A ball screw drive hangs upside down under a microscope stage and needs closing from below, with a way in for service. Take the screw's axis and the motor end of the housing as datum. Two bosses with M2 threads face down, 15.8 mm below the axis, at 37.5 and 265 mm along and 7 mm outward. The drive's blocks reach 21 mm inward. An arm leaves the drive on the inward side and travels along it; its underside is 3 mm above the axis and must stay free. The arm is 7 mm thick. The plate over it, from which the drive hangs, lies up to 17.5 mm above the axis.

On the outward side the neighbouring cover has a lip that begins 35 mm out, with its upper face 17 mm below the axis; the closure should lie on it. The ends are a flap whose inner face is at 1.2 mm and a plate at 270.5 mm. It keeps out fingers and dust and carries nothing. 200 a year.

One floor and one wall close the drive from below, all but the arm's slot, so this is a single fold in 1.21 mm 5052-H32 sheet, laser-cut and painted black.

The floor lies on the two bosses, which puts its underside 17 mm below the axis, level with the cover's lip. It runs 38 mm outward and overlaps the lip by 3 mm. The lip supports that edge, and two M2 screws hold the rest.

The wall stands 25 mm inward, clear of the blocks, and rises 17.5 mm. Its edge ends 0.5 mm above the axis, 2.5 mm under the travelling arm. A higher wall would close the gap that the arm needs; the fold also stiffens the long floor.

Floor and wall alone don't keep out fingers and dust on the inward side: above the wall the arm's slot is up to 17 mm high. So the designer of the plate over the arm is asked for a lip along its inward edge, 2 mm thick, that reaches down to 12 mm above the axis, 2 mm clear of the arm's top. That leaves a slot of 11.5 mm, which the usual 12 mm test finger can't enter. Against dust a brush strip is stuck to the wall's inward face after painting. Its bristles stand 11.5 mm above the wall's edge and part for the arm. Their holder ends 5 mm below that edge, which gives them 7.5 mm under the arm to bend in; rooted at the edge they would have 2.5 mm. Bristles don't stop a thinner finger that pushes, so a pinch warning is stuck to the floor's underside, along the fold.

Length is 268.7 mm, with 0.3 mm of play at each end. Once the two screws are out the tray slides 3.5 mm inward, off the lip, and drops away; then the drive and its plugs can be reached.

CAD program (OpenSCAD, mm):

```openscad
// Y tray. Closes the Y drive from below, and leaves a slot for the nut bracket's arm.
// X runs along the screw from the motor end of the housing, Y outward and Z down from the screw's axis, so the tray is built upside down.

$fn = 96;

SHEET = 1.21;  // covers; also their inner bend radius
CLEAR_2 = 2.4;
Y_SCREW_X = 135;
DRIVE_L = 270.5;  // motor block to end plate
COVER_TOP = 17;  // from the screw axis down to the tray's underside
COVER_SCREWS = [[37.5, 7], [265, 7]];
COVER_GAP = 0.3;
TRAY_X = [110, 173];
TRAY_WALL = 17.5;  // a brush strip on its inward face closes the arm's slot to dust
eps = 0.01;

inner = TRAY_X[0] - Y_SCREW_X;
outer = TRAY_X[1] - Y_SCREW_X;

function arc(centre, r, from, to, steps = $fn / 4) =
    [for (i = [0:steps]) let (a = from + (to - from) * i / steps) centre + r * [cos(a), sin(a)]];

module drilled(places, d, depth) {
    for (p = places)
        translate([p[0], p[1], COVER_TOP - depth - eps])
            cylinder(d = d, h = depth + 2 * eps);
}

// The section of the folded sheet, its two bend radii about one centre.
module folded() {
    bend = [inner + 2 * SHEET, COVER_TOP - 2 * SHEET];
    polygon(concat(
        [[outer, COVER_TOP]],
        arc(bend, 2 * SHEET, 90, 180),
        [[inner, COVER_TOP - TRAY_WALL], [inner + SHEET, COVER_TOP - TRAY_WALL]],
        arc(bend, SHEET, 180, 90),
        [[outer, COVER_TOP - SHEET]]
    ));
}

module tray() {
    difference() {
        translate([SHEET + COVER_GAP, 0, 0])
            rotate([90, 0, 90])
                linear_extrude(DRIVE_L - SHEET - 2 * COVER_GAP)
                    folded();
        drilled(COVER_SCREWS, CLEAR_2, SHEET);
    }
}

tray();
```
